- Keeps chips on a router's table from going under the side rail, where the gantry's lower wheels run.
- Datum: the table's top, and the rail's inner face.
- The rail's underside is 27 mm above the table. Its lowest slot is 37 mm above the table and takes M5 nuts anywhere along it.
- The table's edge stops 2.75 mm short of the rail's face; that gap must be covered too.
- Behind the rail's face, axle heads pass within 1 mm of its plane.
- Corner plates close both ends, 1,060 mm apart.
- The table's height varies a little from machine to machine.
- No load but chips and a brush.
- The deburring tumbler takes pieces up to 300 mm. 1,000 a year.

Two gaps meet at a corner, so one bent angle covers both. Its upright leg lies on the rail's face, on the table side of the passing axle heads. Its foot reaches 20 mm from the rail, across the open edge and onto the table.

With no load to carry, 1.5 mm 5052-H32 aluminium is enough, and it bends cleanly to a 1.5 mm inner radius. The leg is 44 mm high, which takes it past the slot at 37 mm. Four M5 screws hold it there. Their holes are 6.6 mm, so the shield can drop until its foot seats on the table before they are tightened.

At 1,058 mm long it leaves 1 mm at each corner plate. That is far too long for the tumbler, so the blank's edges are brushed to a 0.2 mm break before bending. Powder coating finishes it.

The model, in CadQuery:

```python
"""Chip shield."""

import cadquery as cq

CELL = 20
RAIL_TOP = 127
RAIL_SLOTS = [RAIL_TOP - CELL * (k + 0.5) for k in range(3)]
EDGE_BREAK = 0.2  # brushed, as the shield is too long to tumble
SHIELD_T, SHIELD_W, SHIELD_H, SHIELD_L = 1.5, 20, 44, 1058
SHIELD_Y, SHIELD_HOLE, SHIELD_SCREW_HOLE = [-505, -167, 167, 505], 4, 6.6  # the wide holes let it seat on the bed
BED_T = 20
BED_TOP = CELL + BED_T

# The section of the bent strip, with an inside bend radius of SHIELD_T
p = (
    cq.Workplane("XZ")
    .moveTo(0, SHIELD_H)
    .lineTo(0, 2 * SHIELD_T)
    .tangentArcPoint((2 * SHIELD_T, 0), relative=False)
    .lineTo(SHIELD_W, 0)
    .lineTo(SHIELD_W, SHIELD_T)
    .lineTo(2 * SHIELD_T, SHIELD_T)
    .tangentArcPoint((SHIELD_T, 2 * SHIELD_T), relative=False)
    .lineTo(SHIELD_T, SHIELD_H)
    .close()
    .extrude(SHIELD_L / 2, both=True)
)

# Where the two faces of the sheet meet its outline; the short edges across the thickness stay sharp
p = (
    p.faces("<Y or >Y or >Z or >X")
    .edges()
    .filter(lambda edge: edge.Length() > 1.1 * SHIELD_T)
    .chamfer(EDGE_BREAK)
)

screw_holes = (
    cq.Workplane("YZ")
    .pushPoints([(y, RAIL_SLOTS[2] - BED_TOP) for y in SHIELD_Y])
    .circle(SHIELD_SCREW_HOLE / 2)
    .extrude(SHIELD_T)
)
holes = (
    cq.Workplane("XY")
    .pushPoints([(SHIELD_W / 2, y) for y in SHIELD_Y])
    .circle(SHIELD_HOLE / 2)
    .extrude(SHIELD_T)
)

result = p.cut(screw_holes).cut(holes)
```
